- Seals the cover over a servo motor's power connection, to IP65. Datum: midway between the cover's two screws, on the flat below; Y points to the shaft end.
- Cover rim: 22.4 wide, from Y -11.2 to +11.1, with 1.4 mm walls. Stops hold it 0.8 above the flat.
- Inside the rim: screw tubes 4.2 across at X ±6.4, a plug, and an earth terminal reaching back to Y -9.4.
- At the front, a rubber cable bush and the rib behind it stand on the seal, from Y 5.8 forward.
- The flat below: up to Y 2.8 it is a bracket, flat out to both sides of the rim, with a window for the plug at X ±4.5, from Y -8.4 to the bracket's end. Beyond that it is the stator, whose edges round off from X ±9.5 with a 2.7 mm radius. Two weld grooves, 0.15 deep, run along it at X ±5.
- Temperature up to about 100 °C.
- 50,000 a year.

The awkward place is the stator's rounded edge: at the rim's outer side, X 11.2, the surface has dropped by 0.6 mm. A flat sheet would leave a gap there. I therefore mould the gasket in nitrile rubber, with a lip 0.6 deep along each side from Y 3.0 to 10.3, which fills the drop.

The rest is a 1.0 mm sheet, squeezed to 0.8. Over the 0.15 mm grooves it still has 0.05 mm of squeeze, which is little, so those two points need checking in the water test.

One opening, 18 mm wide, clears the screw tubes, the plug and the earth terminal. It leaves bands of 2.2 mm at the sides and 1.4 at the rear. The front band is 5.3 mm, wide enough for the bush, its rib and the cover's wall to stand on rubber together. The lips point one way, so a two-plate mould releases it.

CAD program (CadQuery, mm):

```python
"""Lead gasket. Drawn free. Two lips follow the stator's lobes."""

from math import radians, tan
import cadquery as cq

COVER_L = 26.9
GASKET_T, GASKET_GAP = 1.0, 0.8
REAR_L = 14.5
Z_REAR = COVER_L + GASKET_GAP
Z_STACK = Z_REAR + REAR_L
Z_LEAD = 39.4
LEAD_REAR, LEAD_FRONT, LEAD_H, LEAD_WALL, LEAD_EDGE = 11.2, 11.1, 12, 1.4, 0.8
LEAD_HALF = 11.2
LEAD_DRAFT = 2
LEAD_BUSH_L = 2.4
LEAD_RIB_T = 1.1
LEAD_GASKET_BAND, LEAD_LIP = 2.2, 0.6


def slope(angle):
    return tan(radians(angle))


BUSH_FRONT = LEAD_FRONT - LEAD_WALL - LEAD_H * slope(LEAD_DRAFT)

window_front = BUSH_FRONT - LEAD_BUSH_L - LEAD_RIB_T
window_l = window_front + LEAD_REAR - LEAD_WALL
window = (
    cq.Workplane("XY", origin=(0, window_front - window_l / 2, 0))
    .rect(2 * (LEAD_HALF - LEAD_GASKET_BAND), window_l)
    .extrude(GASKET_T)
    .edges("|Z")
    .fillet(1)
)
part = (
    cq.Workplane("XY", origin=(0, (LEAD_FRONT - LEAD_REAR) / 2, 0))
    .rect(2 * LEAD_HALF, LEAD_FRONT + LEAD_REAR)
    .extrude(GASKET_T)
    .edges("|Z")
    .fillet(LEAD_EDGE)
    .cut(window)
)

start = Z_STACK - Z_LEAD + 0.2
for side in (1, -1):
    lip = [(side * (LEAD_HALF - 1.3), 0), (side * LEAD_HALF, 0), (side * LEAD_HALF, -LEAD_LIP), (side * (LEAD_HALF - 0.25), -LEAD_LIP)]
    part = part.union(
        cq.Workplane("XZ", origin=(0, start, 0))
        .polyline(lip)
        .close()
        .extrude(-(LEAD_FRONT - LEAD_EDGE - start))
    )

result = part
```
